One piece has two jobs here: it holds an air piston to its rack, and near the end of the stroke it plugs the cylinder's outlet so that trapped air brakes the load.

Datum: the rack's end face, tapped 5/16-18 UNC, 15 mm deep. The piston's web is 18.75 mm thick with a 9.8 mm hole and must keep 0.3 mm of float. Above the web is a 15 mm counterbore, and the piston's outer face lies at 36 mm. An O-ring of 9.25 x 1.78 seals round the shank.

The outlet seal is polyurethane for a 12 mm rod, its lip 11 mm across. When the piston lands, the lip is 4.4 mm beyond its face, and a 13 mm passage continues to 24.5 mm. Braking should start about 12 mm before landing.

Peak pressure is 50 bar. It is tightened to 10 N m from the outer end. 1,600 a year.

The shank is a shoulder bolt: 9.5 mm across and 19.05 mm long, so its 14.3 mm head stops 0.3 mm short of clamping the 18.75 mm web. The shoulder seats on the rack, and 10 N m loads only the bolt. Its 6 mm neck then carries about 6.3 kN, or 223 MPa, which calls for heat-treated 42CrMo4.

Above the head a 12 mm spear runs 19 mm past the piston's face. Its last 3 mm taper to 9.8 mm, so it enters the 11 mm lip without cutting it. At full diameter it works in the seal for 19 - 3 - 4.4 = 11.6 mm, and its tip stops 5.5 mm short of the passage's end.

It is turned in one piece and hard chromed as a running face for the seal. The hexagon socket for tightening is broached into the tip, with a drilled hole below for the chips.

The model, in FreeCAD:

```python
"""Cushion spear."""

import math
import FreeCAD as App
import Part
from FreeCAD import Vector

BOLT_THREAD_D = 7.94  # 5/16-18 UNC
DRILL_POINT = 140
LEAD_IN = 0.5
PISTON_L = 36
BOLT_D, BOLT_SHOULDER_L, BOLT_THREAD_L = 9.5, 19.05, 12.7
BOLT_NECK_D, BOLT_NECK_W = 6, 2.5
BOLT_HEAD_D, BOLT_HEAD_H = 14.3, 6.35
BOLT_SOCKET_AF, BOLT_SOCKET_DEPTH = 4.76, 4
SPEAR_D, SPEAR_REACH, SPEAR_TIP_D, SPEAR_TAPER_L = 12, 19, 9.8, 3
SOCKET_CHIP_ROOM = 1.5


def point_length(d):
    return d / 2 / math.tan(math.radians(DRILL_POINT / 2))


def drilled_hole(shape, d, depth, z):
    """Cuts a blind hole with the drill's point, down from height z."""
    shape = shape.cut(Part.makeCylinder(d / 2, depth, Vector(0, 0, z - depth)))
    point = point_length(d)
    return shape.cut(Part.makeCone(0, d / 2, point, Vector(0, 0, z - depth - point)))


def half_section(points):
    """The closed (radius, z) outline of a turned piece."""
    corners = [Vector(r, 0, z) for r, z in points]
    return Part.Face(Part.makePolygon(corners + corners[:1]))


def hexagon(across_flats, z):
    r = across_flats / 2 / math.cos(math.radians(30))
    corners = [Vector(r * math.cos(math.radians(60 * i)), r * math.sin(math.radians(60 * i)), z) for i in range(6)]
    return Part.Face(Part.makePolygon(corners + corners[:1]))


def bolt_outline():
    """(radius, z) of a piston bolt from the thread's tip to the top of its head; the shoulder seats on z = 0."""
    thread_r, neck_r, head_top = BOLT_THREAD_D / 2, BOLT_NECK_D / 2, BOLT_SHOULDER_L + BOLT_HEAD_H
    return [(0, -BOLT_THREAD_L), (neck_r, -BOLT_THREAD_L), (thread_r, thread_r - neck_r - BOLT_THREAD_L), (thread_r, -BOLT_NECK_W), (neck_r, -BOLT_NECK_W), (neck_r, 0),
            (BOLT_D / 2, 0), (BOLT_D / 2, BOLT_SHOULDER_L), (BOLT_HEAD_D / 2, BOLT_SHOULDER_L), (BOLT_HEAD_D / 2, head_top - LEAD_IN), (BOLT_HEAD_D / 2 - LEAD_IN, head_top)]


tip = PISTON_L + SPEAR_REACH
section = half_section([*bolt_outline(), (SPEAR_D / 2, BOLT_SHOULDER_L + BOLT_HEAD_H), (SPEAR_D / 2, tip - SPEAR_TAPER_L), (SPEAR_TIP_D / 2, tip), (0, tip)])
spear = section.revolve(Vector(0, 0, 0), Vector(0, 0, 1), 360)
spear = spear.cut(hexagon(BOLT_SOCKET_AF, tip).extrude(Vector(0, 0, -BOLT_SOCKET_DEPTH)))
spear = drilled_hole(spear, BOLT_SOCKET_AF, BOLT_SOCKET_DEPTH + SOCKET_CHIP_ROOM, tip)

result = spear.removeSplitter()
Part.show(result)
```
